A hollow cast column has a hatch in its flat back, 180 mm wide and 400 mm high with 20 mm corners, and needs a removable cover that also carries the mains switch and the cord's entry. From the hatch's centre, M5 threads lie at x ±102 mm and z −180, 0 and +180 mm; the switch has a 6 mm shaft and four M4 screws on a 36 mm square, with a 44 mm square body behind the cover, and the cord gland is M16. The column is 270 mm wide, the cover takes the hand's force on the switch and any tug at the cord, there is 230 V behind it, and 50 are made each year for indoor use.

The back of the column is flat, so the cover can be a flat plate without folds: laser-cut DC01, 224 × 444 mm. It laps the hatch by 22 mm all round, which puts the six screws 12 mm outside the opening and 10 mm from the cover's edge. Steel lets an earth stud be welded to its inside, as the voltage behind it demands.

I make it 2 mm thick because a hand turns the switch in the middle of a 180 mm span.

The switch sits 30 mm above centre, with a 10 mm hole round its 6 mm shaft. The gland's 16.2 mm hole is low and to one side, at 55 mm across and 165 mm down, so that the cord leaves below the switch and clear of the hand. Corners are rounded to 8 mm, and edges are brushed to a 0.3 mm break for whoever takes the cover off.

The part in build123d (millimetres):

```python
"""Column cover. Its origin lies over the hatch's centre, on the cover's outer face; seen from outside, x points right and y up the column (the brief's z), and z points outward."""

from build123d import *

UP = (0, 0, 1)
RIGHT = (1, 0, 0)
REAR = (0, 1, 0)
SIDES = (1, -1)  # right, then left
CLEAR = {3: 3.4, 4: 4.5, 5: 5.5, 6: 6.6, 8: 9, 10: 11, 12: 13.5}
SHEET = 1.5
BRUSHED = 0.3  # laser-cut edges that a hand meets are broken by this much
HATCH_W = 180
HATCH_H = 400
HATCH_LAP = 22
HATCH_SCREW_OUT, HATCH_SCREW_PITCH = 12, 180
COVER_T, COVER_R, MAIN_SWITCH_V, GLAND_AT = 2, 8, 30, (55, -165)  # on the column cover
MAIN_SWITCH_PITCH = 36
MAIN_SWITCH_HOLE = 10
SMALL_HOLE = 16.2


def corners(w, d, z=0, x=0, y=0):
    return [(x + a * w / 2, y + b * d / 2, z) for a, b in ((1, 1), (-1, 1), (-1, -1), (1, -1))]


def spread(count, pitch):
    return [(k - (count - 1) / 2) * pitch for k in range(count)]


def shifted(points, way, by):
    return [tuple(Vector(p) + Vector(way) * by) for p in points]


HATCH_HOLES = [(s * (HATCH_W / 2 + HATCH_SCREW_OUT), v, 0) for s in SIDES for v in spread(3, HATCH_SCREW_PITCH)]
MAIN_SWITCH_HOLES = corners(MAIN_SWITCH_PITCH, MAIN_SWITCH_PITCH)


def seat(point, normal):
    """A place on a face: z along the normal, and y upward if the face is upright."""
    across = Vector(UP).cross(Vector(normal)) if abs(normal[2]) < 1 else Vector(RIGHT)
    return Plane(origin=point, x_dir=across, z_dir=normal).location


def seats(points, normal=UP, on=(Location(),)):
    return [base * seat(p, normal) for base in on for p in points]


def drill(points, normal, d, depth):
    """Holes into the face that has this normal."""
    with Locations(*seats(points, normal)):
        Cylinder(d / 2, depth, align=(Align.CENTER, Align.CENTER, Align.MAX), mode=Mode.SUBTRACT)


def outline(points):
    """A polygon; a third number rounds that corner."""
    with BuildSketch() as sketch:
        area = sum(a[0] * b[1] - b[0] * a[1] for a, b in zip(points, [*points[1:], points[0]]))
        Polygon(*[p[:2] for p in (points if area > 0 else points[::-1])], align=None)
        for p in points:
            if len(p) > 2:
                fillet(sketch.vertices().sort_by_distance((p[0], p[1], 0))[0], p[2])
    return sketch.sketch


def rounded(w, h, r, u=0, v=0):
    return outline([(a, b, r) for a, b, _ in corners(w, h, x=u, y=v)])


def along_z(section, span, mode=Mode.ADD):
    extrude(Plane.XY.offset(span[0]) * section, span[1] - span[0], dir=UP, mode=mode)


def cut_edges(part, t=SHEET):
    """The square edges along both faces of a sheet, flat or folded."""
    sides = {}
    for face in part.faces():
        for edge in face.edges():
            sides.setdefault(edge, []).append(face.normal_at(edge @ 0.5))
    return [edge for edge, normals in sides.items() if normals[0].dot(normals[-1]) < 0.5 and abs(edge.length - t) > 0.01]


def break_edges(part, size, t=SHEET):
    """A size of 0 leaves the sheet as the laser cuts it."""
    if size:
        chamfer(cut_edges(part, t), size)


edge = BRUSHED

with BuildPart() as part:
    along_z(rounded(HATCH_W + 2 * HATCH_LAP, HATCH_H + 2 * HATCH_LAP, COVER_R), (-COVER_T, 0))
    break_edges(part, edge, COVER_T)
    drill(HATCH_HOLES, UP, CLEAR[5], COVER_T)
    drill(shifted(MAIN_SWITCH_HOLES, REAR, MAIN_SWITCH_V), UP, CLEAR[4], COVER_T)
    drill([(0, MAIN_SWITCH_V, 0)], UP, MAIN_SWITCH_HOLE, COVER_T)
    drill([(*GLAND_AT, 0)], UP, SMALL_HOLE, COVER_T)

result = part.part
```
